- Drives a slowly turning X-ray detector or collimator from a small gearmotor; the same part serves both.
- Mating gears: module 1.5, 20° pressure angle, steel C45. One has 90 teeth at 82.5 mm centres, the other 120 teeth at 105 mm.
- Datum: the motor's flange face, measured down the shaft. The gear's teeth lie from 28 to 43 mm. The shaft is 9.97 mm in diameter and ends at 45 mm, with a 3 mm key from 32 to 44 mm. Retaining compound, in 0.03 mm of play, holds the pinion along the shaft.
- Torque 5 N m, 7.5 N m at peak; at most 30 rpm, in both directions.
- Enclosed, dry room air.
- 300 a year.

Both centre distances give the same answer: 2 x 82.5 / 1.5 − 90 = 20 teeth, and likewise for the larger gear. Twenty teeth at 20° are hobbed without undercut.

The peak torque puts 7.5 / 0.015 = 500 N on the pitch circle. Over the gear's 15 mm face, that bends the tooth root at about 70 MPa, so plain C45 is enough without hardening.

The blank is turned and its 10 mm bore reamed. A 3 mm keyway is broached to 6.4 mm from the axis, which leaves about 6.5 mm of steel to the tooth roots. At 17 mm wide, the pinion runs from 28 mm to the shaft's end at 45 mm and covers the whole gear face with 2 mm over. Teeth are thinned by 0.1 mm for backlash. The finished part is blackened.

The part in build123d (millimetres):

```python
"""Turn pinion. z = 0 is its face at the shaft's end, 45 mm from the motor's flange face; z points toward the flange."""

import math
from functools import cache
from build123d import *

BACKLASH, PRESSURE_ANGLE = 0.1, 20
TURN_PINION_KEY = (10, 3, 6.4)
TURN_MODULE, TURN_PINION_TEETH = 1.5, 20
TURN_FACE = 15
UP = (0, 0, 1)
HIGH = (Align.CENTER, Align.CENTER, Align.MAX)
CUT = Mode.SUBTRACT


def polar(r, angle, centre=(0, 0)):
    return centre[0] + r * math.cos(math.radians(angle)), centre[1] + r * math.sin(math.radians(angle))


def both(half):
    return -half, half


def block(x, y, z, mode=Mode.ADD):
    with Locations((min(x), min(y), min(z))):
        Box(abs(x[1] - x[0]), abs(y[1] - y[0]), abs(z[1] - z[0]), align=Align.MIN, mode=mode)


def bore(place, d, depth, lead_in=0):
    with Locations(place):
        Cylinder(d / 2, depth, align=HIGH, mode=CUT)
        if lead_in:
            Cone(d / 2, d / 2 + lead_in, lead_in, align=HIGH, mode=CUT)


def teeth(module, count):
    """An involute spur gear's outline, with a tooth on the x axis."""
    pitch, alpha = module * count / 2, math.radians(PRESSURE_ANGLE)
    base, tip, root = pitch * math.cos(alpha), pitch + module, pitch - 1.25 * module
    involute = lambda r: math.tan(a := math.acos(min(base / r, 1))) - a
    half = lambda r: math.degrees((math.pi * module / 2 - BACKLASH) / (2 * pitch) + involute(pitch) - involute(r))
    start, edges = max(base, root), []
    for angle in (360 * k / count for k in range(count)):
        for side in (-1, 1):
            edges.append(Edge.make_three_point_arc(*(polar(r, angle + side * half(r)) for r in (start, (start + tip) / 2, tip))))
            if start > root:
                edges.append(Edge.make_line(*(polar(r, angle + side * half(start)) for r in (root, start))))
        edges.append(Edge.make_three_point_arc(*(polar(tip, angle + side * half(tip)) for side in (-1, 0, 1))))
        edges.append(Edge.make_line(polar(root, angle + half(start)), polar(root, angle + 360 / count - half(start))))
    return Face(Wire(edges))


def pinion(module, count, width, hole, key, key_to):
    with BuildPart() as gear:
        extrude(teeth(module, count), width, UP)
        bore(Pos(Z=width), hole, width, 0.5)
        block((0, key_to), both(key / 2), (0, width), CUT)  # keyway, DIN 6885
    return gear.part


@cache
def make_turn_pinion():
    return pinion(TURN_MODULE, TURN_PINION_TEETH, TURN_FACE + 2, *TURN_PINION_KEY)


result = make_turn_pinion()
```
